A toy robot's leg hangs from a hip, swings 90° forward for sitting, and carries a boot that turns.

Datum: hip axis at the leg's middle; depths downward.

- Torso: closes round the hip from front and back. Walls at ±9.7, 1.7 thick, carry Ø9.1 seats; the room for the pins' ends reaches ±13. The roof is at least 9.4 above the axis. A stop 7.8 behind the axis, the edge of the bottom wall at depth 14.5 to 16.5, meets the straight leg.
- Friction: a ring, 8.5 bore × 2.5, at each side wall, squeezed by about a fifth.
- Ankle collar: a 1.6 web with a Ø14.5 hole, its top at depth 50.5.
- Boot: socket Ø14.5 at depth 52.1, Ø14.2 at 66.1, then four springy fingers closing to Ø10.4 at 76.6. One 9.5 × 2.5 ring goes in the socket.
- The boot is open below; no finger hole may show there.
- 90 N pull on the boot; 70 N sideways at depth 88.
- 120,000 a year.

The boot should snap on once and never come off, so the leg ends in a barb, and PP is springy enough for it. The barb is Ø12 and lies 0.3 mm below the fingers' ends. They close to 10.4 behind it.

At the top a cross barrel 18.8 wide carries two pins of Ø8.8. Grooves in its ends hold the hip rings and leave them 1.95 mm of their 2.5, a squeeze of 22 %. The shaft is Ø15.6, so its back just meets the stop when the leg hangs straight. A shoulder at depth 50.5 traps the collar. Below it a Ø14.2 spigot runs in the boot's socket, and a Ø10 stem carries the ankle ring.

The mould opens along the hip's axis, and one slide cores the leg from the top. The bore ends 2 mm short of the lower end, which stays shut to fingers. Just below the barrel 70 N gives 5.6 N m on 317 mm³, 18 MPa, well below PP's yield.

CAD program (CadQuery, mm):

```python
"""Leg. The hip's axis is x; the leg hangs down z."""

from math import radians, tan
import cadquery as cq

HIP_Z = 102
DRAFT = 0.6
RING_CORD = 2.5
RING_STRETCH = 0.5
SMALL_RING = 8.5
ANKLE_RING = 9.5
HIP_SQUEEZE = 0.55
SLOT_W = 18.8
PIVOT_D = SMALL_RING + 0.3
LEG_D, BARREL_D = 15.6, 16.4
HIP_PIN_L, HIP_BORE, HIP_BORE_X, HIP_PLAY, HIP_GROOVE_D = 3.6, 5, 6.2, 0.3, 14.7
LEG_BORE = 8.6
SPIGOT_D = 14.2
SOCKET_L = 14
GLAND_L = 3.2
STEM_D, STEM_BORE, RING_STOP_D, BARB, BARB_L, BARB_PLAY = ANKLE_RING + RING_STRETCH, 6.2, 12.6, 1, 4, 0.3
FINGER_L = 10.5
COLLAR_WEB = 1.6
BOOT_H = 37.3
BOOT_WALL = 1.4
ANKLE_Z = BOOT_H - BOOT_WALL + SOCKET_L  # the top of the boot's socket

HIP_FACE = SLOT_W / 2 + 0.3  # from a leg's middle to the wall that its rings bear on, with that wall's draft
LEG_L = HIP_Z - ANKLE_Z - COLLAR_WEB
HIP_GROOVE_X = HIP_FACE - RING_CORD + HIP_SQUEEZE
SPIGOT_L = SOCKET_L - GLAND_L
SPIGOT_END_D = SPIGOT_D - 2 * SPIGOT_L * tan(radians(DRAFT))
GLAND_Z = -LEG_L - COLLAR_WEB - SPIGOT_L
LEG_END = GLAND_Z - GLAND_L - FINGER_L - BARB_PLAY - BARB_L


def about_x(points):
    """A profile turned about the hip's axis, on both sides of the leg."""
    return cq.Workplane("XY").polyline(points).close().revolve(360, (0, 0, 0), (1, 0, 0)).mirror("YZ", union=True)


def about_z(points):
    """A profile turned about the leg's axis."""
    return cq.Workplane("XZ").polyline(points).close().revolve(360, (0, 0, 0), (0, 1, 0))


def leg_hollow(beyond=1):
    """The bore is cored from the hip, inside the torso, and the leg's lower end stays shut."""
    top, step = BARREL_D / 2 + beyond, GLAND_Z + 3
    return about_z([
        (0, LEG_END + 2), (STEM_BORE / 2 - 0.8, LEG_END + 2), (STEM_BORE / 2 - 0.2, LEG_END + 3),
        (STEM_BORE / 2, step - 2), (LEG_BORE / 2, step),
        (LEG_BORE / 2 + (top - step) * tan(radians(DRAFT)), top), (0, top),
    ])


half, tip, catch = SLOT_W / 2, SLOT_W / 2 + HIP_PIN_L - HIP_PLAY, LEG_END + BARB_L
spigot, end, stem, stop = SPIGOT_D / 2, SPIGOT_END_D / 2, STEM_D / 2, GLAND_Z - GLAND_L

# for a friction ring
groove_draft = (half - HIP_GROOVE_X) * tan(radians(1))
groove = about_x([
    (half, PIVOT_D / 2), (half, HIP_GROOVE_D / 2),
    (HIP_GROOVE_X, HIP_GROOVE_D / 2 - groove_draft), (HIP_GROOVE_X, PIVOT_D / 2 + groove_draft),
])

hip_bore = about_x([
    (HIP_BORE_X, 0), (tip, 0),
    (tip, HIP_BORE / 2 + (tip - HIP_BORE_X) * tan(radians(DRAFT))), (HIP_BORE_X, HIP_BORE / 2),
])

barrel = about_x([
    (0, 0), (tip, 0), (tip, PIVOT_D / 2 - 0.4), (tip - 0.7, PIVOT_D / 2 - 0.04), (half, PIVOT_D / 2),
    (half, BARREL_D / 2), (0, BARREL_D / 2 + 0.15),
])

# spigot, the ring's groove, stem and barb
leg = about_z([
    (0, 0), (LEG_D / 2, 0), (LEG_D / 2, -LEG_L), (spigot, -LEG_L - 0.05), (spigot, -LEG_L - COLLAR_WEB),
    (end, GLAND_Z + 0.4), (end - 0.4, GLAND_Z + 0.1),
    (stem, GLAND_Z), (stem, stop + 0.05), (RING_STOP_D / 2, stop), (RING_STOP_D / 2, stop - 0.6), (stem, stop - 3),
    (stem, catch + 0.05), (stem + BARB, catch), (stem + BARB, catch - 1), (stem - 0.6, LEG_END + 0.2), (0, LEG_END),
])

result = leg.union(barrel).cut(groove).cut(hip_bore).cut(leg_hollow())
```
